Behind the battery bay of a large spraying drone, one member has to tie the left and right side beams together. These are channels that face each other, with 77.16 mm between their flanges. Each flange has two 5.5 mm holes for M5 screws, 146 and 166 mm from the drone's centre line, all on one crosswise line. From that line the battery slides past 26 mm ahead, and the tank begins 37 mm behind. The two rear arms each lift 690 N at 820 mm from the centre line, which bends the joint between the beams with up to 570 N m. Output is 30,000 drones a year, washed daily.

Bending about the drone's long axis governs, so the material belongs at the top and bottom, against the flanges. A hollow extrusion in 6061-T6 puts it there: 40 mm wide and 76.5 mm high, with 5 mm top and bottom walls and 2.5 mm sides. Across a pair of screw holes its section modulus is about 14,900 mm³, so 570 N m gives 38 MPa.

Screws alone would be the weak spot. The same moment puts 570 / 0.0765 = 7.45 kN between the beam and each flange, or 3.7 kN on each of two M5 screws. Friction holds only about 1 kN a screw, so the joint would slip in its 5.5 mm holes, and the threads would bear on the sheet in every flight. So it is glued as well as screwed, with toughened epoxy on bare, pretreated metal. The side beams' designer is asked to leave each flange bare and pretreated there too, over 42 by 40 mm. Each flange covers the beam's last 42 mm, 32 mm of it flat across, so the glue carries about 6 MPa, and such a glue holds over 20 MPa.

The height leaves 0.33 mm to each flange. A close fit of 0.03 mm would be too little: a coat of paint is thicker, and the extrusion and the bent channel each vary by some tenths, so many beams wouldn't slide in. The die is cut for 76.5 ± 0.3 mm, and the paint stays off where beam and flange meet. The screws then draw each flange in by about 0.3 mm, which its sheet takes as a spring.

The 5 mm walls also serve as nuts. Eight M5 threads are tapped straight through them, four above and four below, so nothing has to be held inside the tube. The length of 352 mm leaves 10 mm beyond the outer screws. After the extrusion there is only sawing, tapping, pretreatment and paint, with the faces for the glue masked, and no tool but the extrusion die and a drill jig.

The model below is 76.5 mm high. The glue and the faces kept free of paint have no shape in it, and are only noted.

The part in CadQuery (millimetres):

```python
"""Rear crossbeam. x runs across from the drone's centre line, y to the rear, and z up from the beam's mid-height; the line of screws is at y = -23."""

import cadquery as cq

SIDES = (1, -1)
BEAM_H, BEAM_T = 84, 3.42
INSIDE_HALF = BEAM_H / 2 - BEAM_T - 0.33  # room to slide in; the screws draw the flanges onto the beam
REAR_BEAM_Y = (-43, -3)
REAR_BEAM_HALF = 176  # above and below, the last 42 mm at each end stay free of paint, for the glue
REAR_TIES = [(146, -23), (166, -23)]

front, back = REAR_BEAM_Y
width, middle = back - front, (front + back) / 2

outside = (
    cq.Workplane("YZ", origin=(0, middle, 0))
    .rect(width, 2 * INSIDE_HALF)
    .extrude(REAR_BEAM_HALF, both=True)
    .edges("|X")
    .fillet(4)
)
void = (
    cq.Workplane("YZ", origin=(0, middle, 0))
    .rect(width - 2 * 2.5, 2 * (INSIDE_HALF - 5))
    .extrude(REAR_BEAM_HALF, both=True)
    .edges("|X")
    .fillet(3)
)

beam = (
    outside.cut(void)
    .copyWorkplane(cq.Workplane("XY", origin=(0, 0, INSIDE_HALF)))
    .pushPoints([(i * x, y) for i in SIDES for x, y in REAR_TIES])
    .hole(5)
)

result = beam
```
